- Lets only class CC fuses into a fuse holder. Datum: fuse's middle, on the metal clip foot where this part stands; fuse axis 10.9 mm up.
- Fuses: 38.1 ±0.8 mm long, caps 10.3 mm. Class CC has a nose on this end, 6.35 mm in diameter and 3.2 mm long; plain ones have none.
- The fuse's far end meets a stop at x = -19.8 mm.
- Clip leaves grip the cap up to x = 16 mm and spread to 6.2 mm either side of the axis.
- A 2.9 mm screw at x = 15.2 mm, with a 5.6 mm head, goes down into the holder.
- Behind, moulded posts begin at x = 23.1 mm, more than 6.8 mm off the axis; the clip's riser is at x = 24.4 mm.
- The clip's foot is flat for 3.36 mm either side of the axis, where the leaves begin to curl up. The holder's side walls stand 16.4 mm apart at the foot.
- It should be easy to see in a dark holder. 40,000 a year.

A stepped slot, open at the top, does the sorting. Its wide part, 12.8 mm, takes cap and leaves and ends in a shoulder at x = 16.5 mm. That is 36.3 mm from the far stop, or 36.5 at the top through draft. The shortest plain fuse, 37.3 mm, cannot enter; the longest class CC body without its nose, 35.7 mm, can.

The narrow part, 7.2 mm wide, takes the nose and runs to x = 20.2 mm, enough for a 38.9 mm fuse. Behind it 2.6 mm of wall remains, 0.3 mm from the posts, which back it when someone forces a wrong fuse.

A toe 1.6 mm thick reaches under the screw's head, so the clip's own screw holds the piece. White melamine is hard, insulates and shows up well. With 0.6° of draft and no undercut it is pressed in a straight pull.

The model, in FreeCAD:

```python
"""Rejection piece. Only a class CC fuse, with a nose on its cap, goes down the stepped slot."""

import FreeCAD as App
import Part
from FreeCAD import Vector
from math import cos, radians, sin, tan

DRAFT = 0.6
FIX_X = 15.2
FIX_HOLE = 3.1
FUSE_D = 10.3
CLIP_T = 0.61
CLIP_R = 1.25
CLIP_FLAT = 0.65
HUG = 18
MID_R = CLIP_R + CLIP_T / 2
SEAT_R = (FUSE_D + CLIP_T) / 2
SPINE = (SEAT_R + MID_R) * cos(radians(HUG)) - CLIP_FLAT * sin(radians(HUG)) - 2 * MID_R
REJECT_FROM, REJECT_TO, REJECT_W, REJECT_H = 14.6, 22.8, 16, 17.6
CAP_SLOT_W, CAP_SLOT_TO, NOSE_SLOT_W, NOSE_SLOT_TO = 12.8, 16.5, 7.2, 20.2  # 36.3 from the end stop: too short for a plain fuse
NOSE_SLOT_R = 1.2
TOE_FROM, TOE_T = 11.5, 1.6

INSET = REJECT_H * tan(radians(DRAFT))  # what the draft takes off each side at the top


def drafted_block(x0, x1, w, top_x0, top_x1, top_w):
    """Block of the piece's height, centred on y, with its own x range and width at the top."""
    wedge = Part.makeWedge(
        x0, 0, -w / 2, -top_w / 2, top_x0,
        x1, REJECT_H, w / 2, top_w / 2, top_x1,
    )
    return wedge.rotated(Vector(0, 0, 0), Vector(1, 0, 0), 90)


def drafted_slot(to, w, r):
    """Solids that fill a slot open towards -x, wider at the top, with end corners of radius r at the bottom."""
    start = REJECT_FROM - 1
    corner_x = to - r
    corner_y = w / 2 - r
    solids = [
        drafted_block(start, corner_x, w, start, corner_x, w + 2 * INSET),
        drafted_block(start, to, 2 * corner_y, start, to + INSET, 2 * corner_y),
    ]
    for y, angle in ((corner_y, 0), (-corner_y, -90)):
        centre = Vector(corner_x, y, 0)
        corner = Part.makeCone(r, r + INSET, REJECT_H, centre, Vector(0, 0, 1), 90)
        solids.append(corner.rotated(centre, Vector(0, 0, 1), angle))
    return solids


def slot_solid(to, w, r):
    solids = drafted_slot(to, w, r)
    return solids[0].multiFuse(solids[1:]).removeSplitter()


piece = drafted_block(
    REJECT_FROM, REJECT_TO, REJECT_W,
    REJECT_FROM + INSET, REJECT_TO - INSET, REJECT_W - 2 * INSET,
)
piece = piece.cut(slot_solid(CAP_SLOT_TO, CAP_SLOT_W, 0))
piece = piece.cut(slot_solid(NOSE_SLOT_TO, NOSE_SLOT_W, NOSE_SLOT_R))

# the toe goes under the clip's screw
toe = Part.makeBox(NOSE_SLOT_TO + 1 - TOE_FROM, 2 * SPINE, TOE_T, Vector(TOE_FROM, -SPINE, 0))
root = Part.makeBox(
    NOSE_SLOT_TO + 1 - (CAP_SLOT_TO + 0.1), NOSE_SLOT_W + 2, TOE_T,
    Vector(CAP_SLOT_TO + 0.1, -(NOSE_SLOT_W + 2) / 2, 0),
)
screw_hole = Part.makeCylinder(FIX_HOLE / 2, TOE_T, Vector(FIX_X, 0, 0))

result = piece.multiFuse([toe, root]).cut(screw_hole).removeSplitter()
Part.show(result)
```
